A shop robot shows its state by a band of light round its front, 15 mm high, between a dark band that ends 281 mm above the floor and a 3 mm thick shell whose lower edge is at 297 mm and which leans inward by 5.5 degrees at the sides and 2.3 in front. Seen from above, the shell is a U, 186 mm deep and 512 mm wide at its open ends, with 38 mm front corners; light tape 5 mm high runs inside it, centred at 289 mm high and about 8 mm in from the outline. Two metal tabs with 34 mm high legs, one on each side 97 mm behind the front, stand at 292 mm and must be glued inside to locate the shell.

The part must spread the light of separate LEDs, follow a round front, and join the shell to its locating tabs. Opal acrylic does the first, and forming a 3 mm sheet over a creased tool does the rest in one piece, with no joint to show as a dark line.

The visible strip starts flush with the outline at 282 mm, 1 mm above the dark band. It slopes in by about 3 mm up to 296 mm, just enough to pass behind the 3 mm shell with 0.2 mm for glue.

Above that crease a flange follows the shell's leaning inside up to 329 mm. It gives a bond 32 mm high all along the edge, which also stiffens the shell's free rim, and it backs the tabs' legs up to their tops.

The tape stays a few millimetres behind the sheet, so each LED's spot widens before it reaches the opal.

The ends are trimmed square where the U stops.

The part in CadQuery (millimetres):

```python
"""Front diffuser."""

import math
import cadquery as cq


def tan(degrees):
    return math.tan(math.radians(degrees))


def sin(degrees):
    return math.sin(math.radians(degrees))


def cos(degrees):
    return math.cos(math.radians(degrees))


SIDES = (-1, 1)
FAR = 2100  # longer than the robot, for cuts that go right through
WALL = 3  # thickness of the shell, and of this acrylic sheet
SEAM = 1  # gap between two covers
LAP_BOND = 0.2
STRIP_Z = 282
SHELL_Z = 297
HOOD_Z = 677
LEAN = 5.5  # of the body's sides and rear
TAPER = 2  # the sides close in toward the front
SPLIT_Y = -141  # widest line, where the rear covers end
HALF, REAR_Y, FRONT_Y = 266, -260, 327  # outline at the light strip


def leaned(z):
    return (z - SHELL_Z) * tan(LEAN)


STRIP_PLAN = (HALF, (REAR_Y, 109, 7), (FRONT_Y, 38, 4))
SEAM_PLAN = (HALF - leaned(HOOD_Z), (REAR_Y + leaned(HOOD_Z), 80, 2), (312, 38, 4))
STRIP_LAP = 32  # the diffusers run up inside the shells and are bonded over this height


def corner(outline, end):
    """Centre of an outline's right rear (-1) or right front (1) corner."""
    y, r, bow = outline[1 if end < 0 else 2]
    x = (outline[0] - r / cos(TAPER) - (y - end * r - SPLIT_Y) * tan(TAPER)) / (1 - end * tan(bow / 2) * tan(TAPER))
    return x, y - end * (r + x * tan(bow / 2))


def plan(z, outline, inset=0):
    """The body's level outline at height z: bowed ends, round corners and straight sides."""
    section = cq.Workplane("XY", origin=(0, 0, z))
    for end, (y, r, bow) in zip(SIDES, outline[1:]):
        cx, cy = corner(outline, end)
        # clockwise: the rear runs from right to left, the front from left to right
        first = [
            (-end * (cx + (r - inset) * cos(a)), cy + (r - inset) * sin(a))
            for a in (TAPER, end * 45, end * (90 - bow))
        ]
        second = [(-px, py) for px, py in first[::-1]]
        section = section.moveTo(*first[0]) if end < 0 else section.lineTo(*first[0])
        section = (
            section.threePointArc(first[1], first[2])
            .threePointArc((0, y - end * inset), second[0])
            .threePointArc(second[1], second[2])
        )
    return section.close().val()


def end_zone(end):
    """What belongs to the rear (-1) or front (1) covers. Between them stand the tower and, opposite it, the side covers."""
    return cq.Workplane("XY").center(0, end * (FAR / 2 - SPLIT_Y)).rect(FAR, FAR).extrude(FAR)


def diffuser_form(inset=0, lap=STRIP_LAP):
    """The strip that shows slopes in under the shell's edge, and its flange follows the shell's inside."""
    flange = [plan(z, shell_plan(z), WALL + LAP_BOND + inset) for z in (SHELL_Z - SEAM, SHELL_Z + lap)]
    return cq.Workplane(obj=cq.Solid.makeLoft([plan(STRIP_Z, STRIP_PLAN, inset), *flange], True))


def shell_plan(z):
    share = (z - SHELL_Z) / (HOOD_Z - SEAM - SHELL_Z)
    mix = lambda a, b: a + (b - a) * share
    return (mix(STRIP_PLAN[0], SEAM_PLAN[0]), *[tuple(map(mix, a, b)) for a, b in zip(STRIP_PLAN[1:], SEAM_PLAN[1:])])


end = 1

result = diffuser_form().cut(diffuser_form(WALL)).intersect(end_zone(end))
```
